Design the spring that shuts a DN 50 check valve. Two plates hinge on one 5 mm pin and open in opposite directions, 83° each.

- Along the pin there are 20 mm between the hinge lugs, centred on the pipe's axis.
- When shut, the plates' backs lie in one plane, 6.5 mm upstream of the pin's axis. When open, they stand about 6.5 mm to each side of it.
- Each shut plate needs a closing moment of 18 to 30 N·mm; an open one should see no more than 100 N·mm.
- The plates sit loosely on the pin, so the push should land on their midline, near the centre of pressure 13 mm from the hinge.
- There is nothing on the body to anchor to.
- It works in water from −10 to 110 °C for 70,000 cycles. Yearly need: 4,000.

With no anchor, the two plates must react against each other: one coil on the pin, a leg on each plate. The coil then winds through 166° between shut and open, so it needs a low rate.

Sixteen coils of 1 mm stainless 301 wire, 9.3 mm in mean diameter when shut, give 190,000 / (64 × 9.3 × 16) = 20 N·mm per radian. With 75° of preload the coil alone makes 26 N·mm shut and 84 N·mm open. The legs' give lowers this to an estimated 21 and 75 N·mm. Open stress is 10.2 × 75 × 1.09 = 830 MPa; life is to be tested.

The coil is 19.4 mm long over the wire, with 0.17 mm between turns when free, so it can gain part of a turn as it winds. It is right-handed, so that opening tightens it. Each leg runs out 14 mm, then turns in to press on the plate's midline. The wire is coiled and bent in one piece.

The program draws the spring free, as the coiler makes it: legs 180 − 75 = 105° apart, both leaning upstream, and 15.8 turns of 9.4 mm mean diameter, which leave the rate as it is. In the shut valve its legs are 180° apart; coiled to that shape it would have no preload and would not hold the plates shut.

CAD program (FreeCAD, mm):

```python
"""Torsion spring. Right-handed, so that the opening plates wind it tighter.

Drawn free, as it is coiled; fitting it in the shut valve winds it up by 75°.
z runs along the pin and +y points upstream; the origin is on the coil's axis.
"""

import math

import FreeCAD as App
import Part
from FreeCAD import Vector

PIN_D = 5
PLATE_BACK = 6.5
WIRE, COIL_D = 1, 9.3
COILS, COIL_PITCH = 16, 1.15  # the coil as wound up in the shut valve
PRELOAD = 75  # degrees wound up when shut
LEG, ELBOW_R = 14, 2.5  # each leg turns in to press on the plate's midline, just beyond the centre of pressure
COIL_R, COIL_H = COIL_D / 2, COILS * COIL_PITCH
COIL_SHIFT = COIL_R - WIRE / 2 - PIN_D / 2  # the legs push the coil downstream until it bears on the hinge pin
FREE_COILS = COILS - PRELOAD / 360
FREE_R = COIL_R * COILS / FREE_COILS  # the same length of wire in fewer turns
LEG_ROOT, ELBOW = (Vector(x, FREE_R, -COIL_H / 2) for x in (0, LEG))
LEG_TIP = Vector(LEG, FREE_R - COIL_R + PLATE_BACK + COIL_SHIFT - WIRE / 2, 0)
LEAN = Vector(0, 0, 0), Vector(0, 0, 1), PRELOAD / 2  # each free leg leans upstream by half the preload

coil = Part.makeHelix(COIL_H / FREE_COILS, COIL_H, FREE_R)
coil = coil.translated(Vector(0, 0, -COIL_H / 2)).rotated(Vector(0, 0, 0), Vector(0, 0, 1), 90)
profile = Part.Wire(Part.makeCircle(WIRE / 2, LEG_ROOT, Vector(1, 0, 0)))
spring = coil.makePipeShell([profile], True, True).rotated(*LEAN)

# the leg's plane has x along the leg and y from the elbow to the tip
along, inward = ELBOW - LEG_ROOT, LEG_TIP - ELBOW
bend_start, bend_end = Vector(LEG - ELBOW_R, 0, 0), Vector(LEG, ELBOW_R, 0)
bend_mid = Vector(LEG - ELBOW_R + ELBOW_R * math.sqrt(0.5), ELBOW_R - ELBOW_R * math.sqrt(0.5), 0)
leg = Part.Wire(
    [
        Part.LineSegment(Vector(0, 0, 0), bend_start).toShape(),
        Part.Arc(bend_start, bend_mid, bend_end).toShape(),
        Part.LineSegment(bend_end, Vector(LEG, inward.Length, 0)).toShape(),
    ]
)
leg.Placement = App.Placement(LEG_ROOT, App.Rotation(along, inward, along.cross(inward)))
leg = leg.rotated(*LEAN)
for end, turn in ((min, 0), (max, 180)):
    face = end(spring.Faces, key=lambda f: f.CenterOfMass.z)
    path = leg.rotated(Vector(0, 0, 0), Vector(0, 1, 0), turn)
    spring = spring.fuse(path.makePipeShell([face.OuterWire], True))

result = spring
Part.show(result)
```
